Two soft pads, one on each finger of a small gripper, hold round moulded parts fresh from the tool.

- Parts are 30 to 35 mm in diameter, upright, up to 100 °C, and must not be marked. The pad also centres them front to back.
- Each pad presses with 5 to 10 N. On a 35 mm part it stands nearly upright; on a 30 mm part its lower end leans in by 7°.
- The finger's face is flat, 8 mm wide and free for 24.4 mm up from the fingertip. Open, it leaves 4.9 mm beside a 35 mm part, measured at the face's long edges.
- Three 3 mm holes lie 4.5, 13.5 and 22.5 mm up from the fingertip. Each passes 2 mm of metal, then opens to 4.2 mm for the last 1.5 mm. On the pad's side it is countersunk to 3.8 mm, 0.4 mm deep.
- A worn pad is changed with the finger in place, without adhesive.
- 3,000 a year, plus spares.

Heat and tender surfaces call for silicone, transfer moulded so that pad and fastening are one piece.

The pad is 24 x 8 mm and 4.1 mm thick at its long edges, which leaves 0.8 mm beside a 35 mm part. A lengthwise V, 1.3 mm deep, centres the part. Rounds of both sizes rest on the pad's two edges and clear the bottom of the V by about 0.8 mm before the rubber gives. On a 30 mm part the lower end touches first, and the soft section takes up part of the lean.

Three studs hold it. Their 3 mm necks reach through the 2 mm of metal, and their 3.7 mm heads catch behind it by 0.35 mm all round. The heads taper to 2.7 mm, so they start into the holes easily, but alone they offer nothing to pull them through by: they jam with their tops still 2.6 mm short of the finger's back. So each head has a moulded tail on its top, 8 mm long and tapering from 2.4 to 1.8 mm. When the head jams, 5.4 mm of the tail stands out behind the finger; it is pulled from there and then cut off flush with the head. The face has 21 cross ribs and a shallow cross V near the tip.

The part in FreeCAD (millimetres):

```python
"""Pad. Its origin is on its back, at the lower end, 0.3 mm above the fingertip; z runs up the finger, and the studs point to +x."""

import FreeCAD as App
import Part
from FreeCAD import Vector

FINGER_W = 8
STUD_COUNT, STUD_PITCH, STUD_FIRST = 3, 9, 4.5
STUD_D = 3
STUD_NECK = 2
PAD_L, PAD_T, PAD_LIFT = 24, 4.1, 0.3
PAD_VEE = 1.3  # lengthwise V
NOTCH_DEPTH, NOTCH_RIBS = 0.9, 3  # cross V at the tip, so many ribs to each side
RIB_COUNT, RIB_H, RIB_CREST, RIB_FOOT = 21, 0.3, 0.25, 0.85
STUD_HEAD_D, STUD_TOP_D, STUD_HEAD_H = 3.7, 2.7, 1.8
PULL_D, PULL_TIP_D, PULL_L = 2.4, 1.8, 8  # a moulded tail draws each head through the finger, and is then cut off flush with the head
STUDS = [STUD_FIRST + k * STUD_PITCH for k in range(STUD_COUNT)]


def pad_side(notch):
    """The ribbed side of the pad, with a cross V of that depth near the tip."""
    pitch = PAD_L / RIB_COUNT
    sunk = lambda z: notch * max(0, 1 - abs(z / (NOTCH_RIBS * pitch) - 1))
    points = [(0, 0), (RIB_H - PAD_T, 0)]
    for k in range(RIB_COUNT):
        mid = (k + 0.5) * pitch
        for step, low in ((-RIB_FOOT, RIB_H), (-RIB_CREST, 0), (RIB_CREST, 0), (RIB_FOOT, RIB_H)):
            points.append((low - PAD_T + sunk(mid + step / 2), mid + step / 2))
    return [*points, (RIB_H - PAD_T, PAD_L), (0, PAD_L)]


def prism(side, y, along):
    """The side, drawn at that y and extruded along a vector."""
    points = [Vector(x, y, z) for x, z in side]
    return Part.Face(Part.makePolygon(points + points[:1])).extrude(along)


flank = Vector(PAD_VEE, FINGER_W / 2, 0)
half = prism(pad_side(0), -FINGER_W / 2, flank)
half = half.common(prism(pad_side(NOTCH_DEPTH), -FINGER_W, Vector(0, 2 * FINGER_W, 0)))
pad = half.fuse(half.mirror(Vector(0, 0, 0), Vector(0, 1, 0))).removeSplitter()

studs = []
for z in STUDS:
    out = Vector(1, 0, 0)
    base = Vector(0, 0, z - PAD_LIFT)
    studs.append(Part.makeCylinder(STUD_D / 2, STUD_NECK, base, out))
    base = base + Vector(STUD_NECK, 0, 0)
    studs.append(Part.makeCone(STUD_HEAD_D / 2, STUD_TOP_D / 2, STUD_HEAD_H, base, out))
    base = base + Vector(STUD_HEAD_H, 0, 0)
    studs.append(Part.makeCone(PULL_D / 2, PULL_TIP_D / 2, PULL_L, base, out))

result = pad.multiFuse(studs).removeSplitter()
Part.show(result)
```
